Front shell of a 500 V switch module, hung inside an enclosure lid. Origin: knob axis, at the tops of the lid's bosses; z points into the module.

- Bosses: (±25, −31.7), (25, 31.7), (−20.3, 31.7), 2.9 mm pilots 8.5 mm deep; ST 3.5 x 13 screws, heads 6.6 mm.
- Cam journal: 13 mm, on the axis, from z 1.2.
- Rocker: z 2.1 to 11.4, reach 30.4 mm; stopped with its flanks along x at y ±14.6; 0.36 N·m at rest, 0.50 N·m as it is thrown against them.
- Contact tray: 66.6 x 53 mm, underside at z 11.5.
- Carrier: 8 mm wide, z 13.6 to 26.3, slides out to y 31.2.
- Cover: 70.6 x 53.2 mm, seated at z 26.5. Hooks 3.4 mm wide at (±33, ±9.4) reach down to z 4, x ±34.5 and catch at z 7.5.
- Room: x ±44, y −38 to 50, less columns of 5.4 mm radius at (±42, −36) and (±42, 48). Up to z 20.5, lid ribs 2 mm wide reach in to y −35.5 and 47.5 at x ±11, and to x ±41.5 at y −5 and 17; up to z 8, ribs 1.6 mm wide run 3 mm diagonally inwards from the columns. From z 20.5 to 22.5 the gasket leaves x ±43, y −37 to 49 open, less 12 mm bevels at the corners.
- Warm terminals nearby; 50,000 a year.

Glass-filled, flame-retardant nylon keeps its stiffness beside warm terminals, and one straight-pull moulding can hold every neighbour.

The shell is an open bay, 67.2 x 53.6 mm, with walls near 2 mm. A 13.2 mm hole in its floor carries the cam. Four T-shaped ribs do two jobs: their heads stop the rocker at y ±14.6, and their tops carry the tray at z 11.5.

The cover's hooks catch in windows that run down through the floor. The two halves of the tool meet there, so no slides are needed. A slot in the +y wall lets the carrier out.

Screws sit in wells with 5.1 mm under the head, so a 13 mm screw bites 7.9 mm into its boss. The fourth well follows the offset boss, and the module fits only one way round. The end flanges have 8 mm corner radii, because a square corner would strike the enclosure's columns.

The part in FreeCAD (millimetres):

```python
"""Module housing. Axes as in the brief, but z here is the brief's z plus 10.5: the lid's bosses end at z 10.5."""

import math
import FreeCAD as App
import Part
from FreeCAD import Vector

DRAFT, PLAY, RIB, WALL = 0.6, 0.1, 1.6, 2
SIDES = (-1, 1)
WEB = 1.3
SPOT_H = 0.2
POLE_PITCH, TERMINAL_X = 18.8, 20.7
POLES, GAPS = (-POLE_PITCH, 0, POLE_PITCH), (-POLE_PITCH / 2, POLE_PITCH / 2)
HOUSING_Z, DECK_Z, FLANGE_Z = 10.5, 37, 39
BAY_L, BAY_W, FLANGE_L, FLANGE_W, FLANGE_R = 67.2, 53.6, 77.2, 71, 8
WELL_X, WELL_KEY_X, WELL_Y, WELL_D, WELL_BORE, WELL_Z = 25, 20.3, 31.7, 10.6, 7.9, 15.6
WELLS = (-WELL_X, -WELL_Y), (WELL_X, -WELL_Y), (WELL_X, WELL_Y), (-WELL_KEY_X, WELL_Y)  # one is offset, so the module fits one way round
CLEAR_D = 4
CROSS_X, CROSS_PITCH, CROSS_Y, CROSS_L, CROSS_Z = 33.2, 9.5, 31.4, 5.8, 45
FLANGE_RIB_PITCH, EJECTOR_PITCH = 9, 10
COVER_L = 70.6
NOTCH_X, NOTCH_W = 33, 3.4
CATCH_Z = 18
MECH_Z = HOUSING_Z + WALL
TRAY_Z = 22
JOURNAL_D = 13
ROCKER_SIDE = 14.6
CARRIER_W = 8


def inset(z0, z1):
    """How far a drafted wall leans in between two heights."""
    return abs(z1 - z0) * math.tan(math.radians(DRAFT))


def rectangle(x, y, length, width, z):
    """Rectangular wire around (x, y)."""
    a, b = length / 2, width / 2
    corners = [(-a, -b), (a, -b), (a, b), (-a, b), (-a, -b)]
    return Part.makePolygon([Vector(x + i, y + j, z) for i, j in corners])


def rounded(x, y, length, width, radius, z, lean=0):
    """Rectangular wire with round corners around (x, y), offset inwards by lean."""
    a, b = length / 2 - radius, width / 2 - radius
    centres = [(a, b), (-a, b), (-a, -b), (a, -b)]
    arcs = [
        Part.makeCircle(radius - lean, Vector(x + i, y + j, z), Vector(0, 0, 1), 90 * n, 90 * n + 90)
        for n, (i, j) in enumerate(centres)
    ]
    edges = []
    for arc, following in zip(arcs, arcs[1:] + arcs[:1]):
        edges += [arc, Part.makeLine(arc.valueAt(arc.LastParameter), following.valueAt(following.FirstParameter))]
    return Part.Wire(edges)


def block(x0, x1, y0, y1, z0, z1, xs=(1,), ys=(1,), rows=(0,)):
    """Drafted ribs or pockets, mirrored by the signs in xs and ys, and repeated at each y in rows."""
    length, width, lean = abs(x1 - x0), abs(y1 - y0), inset(z0, z1)
    solids = []
    for x, y in [(i * (x0 + x1) / 2, row + j * (y0 + y1) / 2) for i in xs for j in ys for row in rows]:
        start = rectangle(x, y, length, width, z0)
        end = rectangle(x, y, length - 2 * lean, width - 2 * lean, z1)
        solids.append(Part.makeLoft([start, end], True, True))
    return solids


def pad(length, width, radius, z0, z1, at=((0, 0),)):
    """Drafted pads or pockets with round corners."""
    solids = []
    for x, y in at:
        start = rounded(x, y, length, width, radius, z0)
        end = rounded(x, y, length, width, radius, z1, inset(z0, z1))
        solids.append(Part.makeLoft([start, end], True, True))
    return solids


def post(diameter, z0, z1, at=((0, 0),)):
    """Drafted round bosses or holes."""
    low, high = diameter / 2, diameter / 2 - inset(z0, z1)
    if z1 < z0:
        low, high = high, low
    solids = []
    for x, y in at:
        cone = Part.makeCone(low, high, abs(z1 - z0), Vector(x, y, min(z0, z1)))
        # the seam faces the middle of the part, where the walls swallow it
        cone.rotate(Vector(x, y, 0), Vector(0, 0, 1), -90 if y > 0 else 90)
        solids.append(cone)
    return solids


def add(shape, solids):
    return shape.fuse(solids).removeSplitter()


def cut(shape, solids):
    return shape.cut(solids).removeSplitter()


bay_y = BAY_W / 2
housing = pad(FLANGE_L, FLANGE_W, FLANGE_R, DECK_Z, FLANGE_Z)[0]  # end flanges
housing = cut(housing, block(-FLANGE_L, FLANGE_L, -bay_y - PLAY, bay_y + PLAY, FLANGE_Z, DECK_Z))
housing = add(housing, pad(FLANGE_L, BAY_W + WALL, 0.5, DECK_Z, DECK_Z - WALL))  # side ledges
housing = add(housing, pad(BAY_L + 2 * WALL, BAY_W + 2 * WALL - 0.4, 3, DECK_Z, HOUSING_Z))
housing = add(housing, pad(WALL, WELL_D - RIB, 0.9, DECK_Z, HOUSING_Z, [(k * FLANGE_RIB_PITCH, -CROSS_Y) for k in (-1, 0, 1)]))
housing = add(housing, post(WELL_D, DECK_Z, HOUSING_Z, WELLS))
housing = cut(housing, pad(BAY_L, BAY_W, 1, DECK_Z, MECH_Z))
housing = cut(housing, pad(WELL_BORE + 0.4, 2 * WELL_BORE + PLAY, WELL_BORE / 2, FLANGE_Z, DECK_Z, [(x, y + math.copysign(WELL_BORE / 2, y)) for x, y in WELLS]))
housing = cut(housing, post(WELL_BORE, DECK_Z, WELL_Z, WELLS))
housing = cut(housing, post(CLEAR_D, WELL_Z, HOUSING_Z, WELLS))
crosses = [(x, CROSS_Y) for x in (-CROSS_X, CROSS_X, *[(WELL_X - WELL_KEY_X) / 2 + (k - 1.5) * CROSS_PITCH for k in range(4)])]
housing = add(housing, pad(CROSS_L, WEB, 0.5, FLANGE_Z, CROSS_Z, crosses))
housing = add(housing, pad(WEB, CROSS_L, 0.5, FLANGE_Z, CROSS_Z, crosses))
housing = add(housing, post(2.4, FLANGE_Z, CROSS_Z + 0.2, crosses))
housing = cut(housing, post(2.4, FLANGE_Z, FLANGE_Z - SPOT_H, [((k - 1.5) * EJECTOR_PITCH, -CROSS_Y) for k in range(4)]))
housing = cut(housing, [Part.makeCylinder(JOURNAL_D / 2 + PLAY, MECH_Z - HOUSING_Z, Vector(0, 0, HOUSING_Z))])
housing = add(housing, block(TERMINAL_X - 3, TERMINAL_X + RIB + 3, ROCKER_SIDE, ROCKER_SIDE + WALL, MECH_Z, TRAY_Z, xs=SIDES, ys=SIDES))  # stops of the rocker
housing = add(housing, block(TERMINAL_X, TERMINAL_X + RIB, ROCKER_SIDE + 1, bay_y + 0.5, MECH_Z, TRAY_Z, xs=SIDES, ys=SIDES))  # tray rests
housing = add(housing, block(COVER_L / 2 + 0.3, FLANGE_L / 2 - 0.3, -WEB / 2, WEB / 2, DECK_Z, DECK_Z + 0.8, xs=SIDES, rows=POLES))  # ribs and forks on the side ledges
housing = add(housing, block(COVER_L / 2 + 0.3, FLANGE_L / 2 - 0.3, -NOTCH_W / 2 - 1, NOTCH_W / 2 + 1, DECK_Z, FLANGE_Z, xs=SIDES, rows=GAPS))
housing = cut(housing, block(COVER_L / 2 + 1.5, FLANGE_L, -NOTCH_W / 2, NOTCH_W / 2, FLANGE_Z, DECK_Z, xs=SIDES, rows=GAPS))
housing = cut(housing, block(NOTCH_X - 1, FLANGE_L / 2 - 2, -NOTCH_W / 2 - 0.3, NOTCH_W / 2 + 0.3, HOUSING_Z, CATCH_Z + PLAY / 2, xs=SIDES, rows=GAPS))  # catch windows
housing = cut(housing, block(-CARRIER_W / 2 - 0.6, CARRIER_W / 2 + 0.6, bay_y - 1, FLANGE_W, HOUSING_Z, DECK_Z))  # room for the carrier

result = housing
Part.show(result)
```
